Body of a robot's drive joint; 9,000 a year. Datum: where the output axis (z, towards the cap) crosses the side port's axis (x).

- **Gear:** 110 mm across, seated at z = -30.5; twelve M4 on a 102 mm circle, 8 mm engaged.
- **Seal:** 32 × 4, from -30.5. **Bearing:** 37 × 7, from -25.
- **Stator:** 85 mm, from -13.5 to -0.5; windings 5.5 mm beyond each end.
- **Rear plate:** at 9, with an 85 mm spigot 3 mm long; four M4 at radius 49, at 80, 155, 205 and 280°.
- **Circuit board:** radius 53, at 23.
- **Cap:** on a plane tilted 23°, crossing the axis at 35, highest at the port; it grips a 115 mm step.
- **Turning seam:** ends at -63.5, 116 mm across.
- **Port:** face at x = 64.35; 90 mm pilot, ten M4 on 100 mm, one radial M3. Wires pass through.

Torque reaches 257 N m. Dust and splashes.

Two round bodies meet at a right angle here, and nearly every inside diameter belongs to a bought part. A356, gravity die cast, gives that shape at 9,000 a year. Behind its 9 mm threaded ring the port widens from 87.6 to 106 mm, so a steel core could not come out; I use sand cores and machine the seats afterwards.

The barrel is 116 mm across, which leaves 3 mm of wall round the gear and 4 mm towards the cap. The gear is screwed to a ledge 13.5 mm thick, deep enough for blind M4 threads. At 257 N m each screw carries 257 / (12 × 0.051) = 420 N.

Seal and bearing sit in a hub in the middle. A sleeve of 4 mm wall holds the stator, and its bore also centres the rear plate, so both bearings line up from the same machining. Four ribs tie the sleeve to the outer wall and carry the plate's threads. Sleeve and ribs have 1° of draft. The outside is painted.

The part in build123d (millimetres):

```python
"""Large housing."""

from functools import cache
from math import cos, radians, sin, sqrt, tan
from types import SimpleNamespace
from build123d import *

SHOULDER_OFFSET = 135.85
RATIO = 101
TORQUE_CONSTANT = 0.135  # N m an amp: 43 V at full joint speed
PITCH = {2: 0.4, 2.5: 0.45, 3: 0.5, 4: 0.7, 6: 1}
BOND = 0.06
LEAD_IN = 0.4
SLANT = 23
GASKET_GAP = 1.3
CROTCH, BLEND = 0.3, 1.5  # the neck's blend ends this far beyond the barrel's radius, along z and along x
BRIM, BRIM_RAMP = 2.5, (0.75, 0.96)  # the cap's bead reaches over the mouth; it runs out before the port screw, between these shares of the radius
REGISTER = 0.5
REGISTER_DEEP = 3
PILOT_SEAT = 4.8
PORT_SCREW_AT = 2.6
TUBE_STOP = 1
CORE_DRAFT = 1
PLATE = 6
PLATE_SCREW_ANGLES = (80, 155, 205, 280)
BOARD = 1.6
LOW_POST = 8
MID_POST = 15
TOP_POST = 6
TALL_POST = 18
STAR = 1.5
STAR_PLAY = 0.65
WASHER = 0.8
LINING = 0.5
DISC_SPRINGS = 3
SHIM = 0.5
STROKE = 2.5
PIN_LONG = 7.5
PIN_HOLLOW = 5
PIN_INSET = 2.2
ROD_TIP_D = 1.5
SPRING_FITTED = 5.5
HEAD_ANGLE = 258
HEAD = (10, 20, 7)
READER_ANGLE = 204
READER = 2.5
READER_GAP = 0.6
MAGNET_GRIP = 4
MAGNET = 3.5


def joint_size(**sizes):
    """A joint size, with the levels of its stack along z."""
    j = SimpleNamespace(**sizes)
    j.port = j.step - j.out
    j.nose = j.seam - j.out
    j.gear = j.flange - j.out
    j.seat = j.gear + j.gear_long
    j.floor = j.seat + j.ledge
    j.front = j.seat + j.seal_wide + j.lip
    j.rotor = j.front + j.bearing_wide + 2.5
    j.stator = j.rotor + 2
    j.rear = j.stator + j.stack + j.winding + 1
    j.sleeve = j.rear + j.spigot
    j.deck = j.sleeve + PLATE
    j.clutch = j.deck + 0.5
    j.star = j.clutch + WASHER + LINING
    j.spring = j.star + STAR + LINING + WASHER
    j.disc_high = j.disc_thick + j.dish
    j.clip = j.spring + DISC_SPRINGS * j.disc_high + SHIM
    j.pin = j.star - (STROKE - STAR) / 2 - PIN_LONG
    j.pin_floor = j.pin + PIN_HOLLOW - SPRING_FITTED
    j.pin_r, j.star_r = j.brake_r - PIN_INSET, j.brake_r - ROD_TIP_D / 2 - STAR_PLAY
    j.board = j.deck + LOW_POST
    j.parts = j.board + BOARD
    j.cover = j.parts + MID_POST
    j.generator = j.gear + 3.5
    j.shaft_nose, j.shaft_tail = j.gear + 0.5, j.board + 8
    j.magnet = j.cover - READER - READER_GAP - MAGNET
    j.tube_long = j.magnet + MAGNET_GRIP + j.out - TUBE_STOP
    j.cap = j.mouth + GASKET_GAP / cos(radians(SLANT))
    j.register_r = j.r - REGISTER
    j.amps, j.peak_amps = (round(torque / RATIO / j.efficiency / TORQUE_CONSTANT, 1) for torque in (j.rated, j.peak))
    j.head_r = j.disc_r - 3.4 + HEAD[0] / 2
    j.reader_r, j.reader_screws = j.magnet_r + 3, 2 * j.magnet_r + 1
    for ref, angle in (("J6", j.brake_plug), ("J7", READER_ANGLE), ("J8", HEAD_ANGLE)):
        j.plugs[ref] = (j.plug_r * cos(radians(angle)), j.plug_r * sin(radians(angle)), angle)
    j.coupling_angles = [360 / (j.couplings + 2) * k + side for side in (0, 180) for k in range(1, j.couplings // 2 + 1)]
    return j


LARGE = joint_size(
    name="Large", r=58, out=71.5, step=SHOULDER_OFFSET, seam=8, flat=24, mouth=35,
    cap_wall=2.5, skirt=52, skirt_r=57, skirt_tilt=12.5, top=63, crown_r=47, crown_tilt=5, crown_shift=6,
    post_r=50, posts={45: TALL_POST, 135: TOP_POST, 225: TOP_POST, 315: TALL_POST},
    screw=4, couplings=10, coupling_screw=12, coupling_r=50, port_screw=16,
    inner_r=54, port_r=45, pilot_r=42.5, relief_r=53, port_ring=9, port_thread=10.5, keyhole=9, twist=10,
    flange=7, flange_hub_r=44.5, ledge=13.5, web=6, hub_r=23, sleeve_r=46.5, rib=10,
    gear_size=25, gear_r=55, gear_long=34, gear_ring=22, gear_screws=12, gear_screw_r=51, gear_screw=30, race_r=44,
    spline_r=42.5, spline_wide=10, pitch_r=31.8, outputs=16, output_r=38.5, output_screw=25, generator_long=10.5,
    seal_r=16, seal_wide=4, lip=1.5, bearing="6805", journal_r=12.5, inner_ring_r=14.4, bearing_r=18.5, bearing_wide=7,
    stator_r=42.5, stack=13, winding=5.5, gap_r=31.5, stator_rim=2.2, rotor_r=15, collar_r=17,
    end_r=11, groove_r=10.5, clip_thick=1.2, clip_lug=4.2, shaft_bore_r=7, tube_r=6, tube_wall=1, tube_seal_r=9, tube_seal_wide=3, bundle=3.7,
    spigot=3, plate_r=53.3, plate_flat=46.5, plate_screw_r=49, plate_screw=12, board_r=53, board_hole=32, brake_r=32, star_hub_r=20.5,
    disc_hub_r=15, disc_r=20, magnet_r=14, cover_r=35, cover_flat=27, cover_hole_r=10,
    plugs={"J1": (40, 2.4, 270), "J2": (40, -8, 270), "J3": (38, -24.5, 90), "J4": (39, -18, 90), "J5": (39, 16.5, 0), "J9": (31.4, -13, 0)}, plug_r=39, brake_plug=78,
    free={"J1": 57, "J2": 57, "J3": 68, "J4": 47, "J5": 76, "J6": 17, "J7": 28, "J8": 28, "J9": 52, "tube": 127}, arch=28, motor_arch=28, phase_wire="AWG18",
    lining_r=20, lining_bore=32, disc_d=34.6, disc_bore=22.4, disc_thick=0.5, disc_free=1.2, dish=0.2, disc_newtons=118, shim_r=15, waves=5, wave_thick=0.4, wave_newtons=150,
    rated=100, peak=150, torque=1.4, efficiency=0.75, fuse=12)
CAST_STOCK = 1.2
UP = (Align.CENTER, Align.CENTER, Align.MIN)
DOWN = (Align.CENTER, Align.CENTER, Align.MAX)
ROUND = (1, sqrt(0.5), 1)  # weights of a quarter circle
QUARTER = ((1, 0), (1, 1), (0, 1))


def around(r, angles, z=0):
    return [Rot(0, 0, a) * Pos(r, 0, z) for a in angles]


def evenly(count):
    return [360 / count * (k + 0.5) for k in range(count)]


def broken(corners):
    """A half section (r, z); a third number breaks that corner."""
    points = []
    for k, (r, z, *edge) in enumerate(corners):
        for other in (corners[k - 1], corners[(k + 1) % len(corners)]) if edge else ():
            way = Vector(other[0] - r, other[1] - z).normalized() * edge[0]
            points.append((r + way.X, z + way.Y))
        if not edge:
            points.append((r, z))
    return points


def half_section(corners):
    with BuildSketch(Plane.XZ) as sketch:
        Polygon(*broken(corners), align=None)
    return sketch.sketch


def ring_section(inner, outer, high, z=0):
    return [(inner, z), (outer, z), (outer, z + high), (inner, z + high)]


def drill_depth(depth, pitch):
    return depth + 1.5 * pitch + 0.1


def tapped(d, depth, pitch=None):
    pitch = pitch or PITCH[d]
    Cylinder(d / 2, depth, align=DOWN, mode=Mode.SUBTRACT)
    Cylinder((d - pitch) / 2, drill_depth(depth, pitch), align=DOWN, mode=Mode.SUBTRACT)


def slope(z, angle):
    return Plane((0, 0, z), x_dir=(cos(radians(angle)), 0, sin(radians(angle))), z_dir=(-sin(radians(angle)), 0, cos(radians(angle))))


def port_screw_place(j, seat=CROTCH / 2):
    return Pos(j.r + seat, 0, -PORT_SCREW_AT) * Rot(0, 90, 0)


def cut_port(j, frame, seat=CROTCH / 2):
    """The port's face, which takes the flange of the next joint or of a tube: pilot seat, ring of threads, and the radial screw that clocks and locks that flange."""
    with Locations(frame):
        Cylinder(j.port_r, PILOT_SEAT, align=DOWN, mode=Mode.SUBTRACT)
        Cone(j.port_r, j.port_r + LEAD_IN, LEAD_IN, align=DOWN, mode=Mode.SUBTRACT)
    with Locations(*[frame * place for place in around(j.coupling_r, j.coupling_angles)]):
        tapped(j.screw, j.port_thread)
    with Locations(frame * port_screw_place(j, seat)):
        Hole(1.5, j.port_screw)


def port_frame(j):
    return Plane((j.port, 0, 0), x_dir=(0, 0, 1), z_dir=(1, 0, 0)).location


@cache
def tee(r, nose, port, flat):
    """Barrel and side port of one diameter, joined by four blends and two flats."""
    reach, neck = r + CROTCH, r + BLEND
    with BuildPart() as barrel:
        with Locations((0, 0, nose)):
            Cylinder(r, 3 * r, align=UP, rotation=(0, 0, 180))
        with BuildSketch(Plane.XZ):
            Polygon((0, -flat), (2 * r, flat - 2 * reach), (2 * r, 2 * reach - flat), (0, flat), align=None)
        extrude(amount=2 * r, both=True, mode=Mode.SUBTRACT)
    land = Solid.make_cylinder(r, port - neck, Plane.YZ.offset(neck))
    faces = [*barrel.faces().filter_by(GeomType.CYLINDER), *barrel.faces().filter_by(Axis.Z), *land.faces().sort_by(Axis.X)[1:]]
    for y in (r, -r):
        sides = []
        for way in (1, -1):
            net = [[(neck, y * c, way * r * s), (r * s, y * c, way * r * s), (r * s, y * c, way * (flat + (reach - flat) * s))] for c, s in QUARTER]
            faces.append(Face.make_bezier_surface(net, [[w] * 3 for w in ROUND]))
            sides.append(Edge.make_bezier(*net[0]))
        faces.append(Face(Wire([*sides, Edge.make_line((0, y, -flat), (0, y, flat))])))
    return Solid(Shell(faces))


def housing_skin(j, stock=0):
    return tee(j.r, j.nose - stock, j.port + stock, j.flat).split(slope(j.mouth + stock, SLANT), Keep.BOTTOM)


def draft(high):
    return high * tan(radians(CORE_DRAFT))


def housing_room(j):
    """What the motor side's sand core leaves free behind the gear: round the motor sleeve, and out through the port."""
    with BuildPart() as room:
        with BuildSketch(Plane.YZ):
            Circle(j.relief_r)
        extrude(amount=j.port - j.port_ring)
        split(bisect_by=Plane.XY.offset(j.floor))
        with Locations((0, 0, j.floor)):
            Cylinder(j.inner_r, 2 * j.r, align=UP, rotation=(0, 0, 180))
        with BuildSketch(Plane.YZ):
            Circle(j.port_r - CAST_STOCK)
        extrude(amount=j.port + 2 * CAST_STOCK)
        revolve(half_section([(0, j.nose), (j.r, j.nose), (j.r, j.floor), (j.sleeve_r + draft(j.sleeve - j.floor), j.floor, 1.5), (j.sleeve_r, j.sleeve), (0, j.sleeve)]), mode=Mode.SUBTRACT)
        with BuildSketch(*[Plane.YZ.rotated((0, 0, angle)) for angle in PLATE_SCREW_ANGLES]):  # ribs
            with Locations((0, (j.floor + j.sleeve) / 2)):
                Trapezoid(j.rib + 2 * draft(j.sleeve - j.floor), j.sleeve - j.floor, 90 - CORE_DRAFT)
        extrude(amount=j.r, mode=Mode.SUBTRACT)
    return room.part


def winding_pocket(j):
    """As cast, from the top of the bearing's hub to the stator's shoulder."""
    hub, web, pocket_r = j.front + j.bearing_wide - 1, j.seat + j.web, j.stator_r - j.stator_rim
    return [(j.hub_r, hub), (j.hub_r + draft(hub - web), web, 1.5), (pocket_r - draft(j.stator - web), web, 1.5), (pocket_r, j.stator)]


def housing_bore(j):
    """Gear seat, seal seat, bearing seat, room for the windings and stator seat."""
    hub, lip_r, seat_r = j.front + j.bearing_wide - 1, j.seal_r - 1, j.stator_r + BOND / 2
    return [(0, j.nose), (j.gear_r + LEAD_IN, j.nose), (j.gear_r, j.nose + LEAD_IN), (j.gear_r, j.seat), (j.seal_r, j.seat, LEAD_IN),
            (j.seal_r, j.front - j.lip), (lip_r, j.front - j.lip), (lip_r, j.front), (j.bearing_r, j.front), (j.bearing_r, hub, LEAD_IN),
            *winding_pocket(j), (seat_r, j.stator), (seat_r, j.sleeve - LEAD_IN), (seat_r + LEAD_IN, j.sleeve), (0, j.sleeve)]


def gear_thread(j):
    return j.gear_screw - j.gear_ring + 1.6 * PITCH[j.screw]


def plate_thread(j):
    return j.plate_screw - PLATE + 1.6 * PITCH[j.screw]


def brim_line(j, deep):
    """Corners (x, z) of an edge that runs so deep under the mouth, and rises before the port."""
    start, end = (share * j.r + deep - BRIM for share in BRIM_RAMP)
    levels = ((-3 * j.r, j.mouth), (start, j.mouth), (end, j.cap + BRIM), (3 * j.r, j.cap + BRIM))
    return [(x, z - deep + x * tan(radians(SLANT))) for x, z in levels]


def under_brim(j, deep):
    line = brim_line(j, deep)
    with BuildPart() as block:
        with BuildSketch(Plane.XZ):
            Polygon((line[0][0], -2 * j.r), (line[-1][0], -2 * j.r), *line[::-1], align=None)
        extrude(amount=3 * j.r, both=True)
    return block.part


j = LARGE

with BuildPart() as register:
    revolve(half_section(ring_section(j.register_r, j.r + 1, 2 * j.r)))
    add(under_brim(j, REGISTER_DEEP), mode=Mode.SUBTRACT)
with BuildPart() as housing:
    add(housing_skin(j))
    add(register.part, mode=Mode.SUBTRACT)
    add(housing_room(j), mode=Mode.SUBTRACT)
    revolve(half_section(housing_bore(j)), mode=Mode.SUBTRACT)
    with Locations(*[place * Rot(180, 0, 0) for place in around(j.gear_screw_r, evenly(j.gear_screws), j.seat)]):
        tapped(j.screw, gear_thread(j))
    with Locations(*around(j.plate_screw_r, PLATE_SCREW_ANGLES, j.sleeve)):
        tapped(j.screw, plate_thread(j))
    cut_port(j, port_frame(j))

result = housing.part
```
